A take-out robot's beam overhangs the rear of a moulding machine on a stand, whose two upright sides, 150 mm apart, are wanted at 240 a year. With y measured rearward from the machine's centre line and z up from the foot plate's top, each side joins the foot plate (y = −340 to 340), a head plate at z = 685 (y = −315 to 975) and two cross webs between the sides, with outer faces at y = −270 and 260; one side also takes two ribs outside, and a column under the overhang reaches z = 208 from y = 865. Cables and an air hose cross both sides at y = 100, z = 80, where one side holds a rubber entry for a 204 x 28 mm window with 6 mm corners, and near y = 960 beam and robot press on the pair with about 4 kN and, at full sideways reach, twist it about y with up to 1.3 kN m.

The load comes down 700 mm behind the rear web, so each side has to be both a post and a bracket. I cut both from one piece of 10 mm S235 plate, which leaves no joint at the root of the overhang. Laser cutting gives the outline and the cable window in one step, without tooling, and the plate welds readily to foot, head and webs.

The post is 530 mm wide, flush with the webs' outer faces. The bracket is 390 mm deep at the rear web and tapers to 20 mm at y = 960, because the bending moment falls away toward the tip. Over the 160 mm between the plates' middles, the twist can add 8 kN to one side's 2 kN there. The plate alone is most stressed some 38 mm from the tip, where it is 40 mm deep: 10,000 × 38 / (10 × 40² / 6) = 143 N/mm². S235 yields at 235, and the taper stays well above the column.

Both sides have the window, since the cables cross both, so the plates are identical.

The model, in CadQuery:

```python
"""Stand side. Here z counts from the floor, so the foot plate's top lies at z = 2020."""

import cadquery as cq

AXIS_Z = 1510  # machine axis above the floor

PLATEN_H = 980
STAND_Z = AXIS_Z + PLATEN_H / 2
STAND_Y0 = -270
STAND_Y1 = 260
STAND_T = 10
PLATE_T = 20
GIRDER_Z = 2725
LANES = 10
LANE = 20
ENTRY_H = 28

entry_window = (
    cq.Workplane("YZ", origin=(0, 100, 2100))
    .rect(LANES * LANE + 4, ENTRY_H)
    .extrude(STAND_T)
    .edges("|X")
    .fillet(6)
)

low, high = STAND_Z + PLATE_T, GIRDER_Z - PLATE_T
side = (
    cq.Workplane("YZ")
    .polyline([(STAND_Y0, low), (STAND_Y1, low), (STAND_Y1, 2315), (960, high - 20), (960, high), (STAND_Y0, high)])
    .close()
    .extrude(STAND_T)
    .cut(entry_window)
)

result = side
```
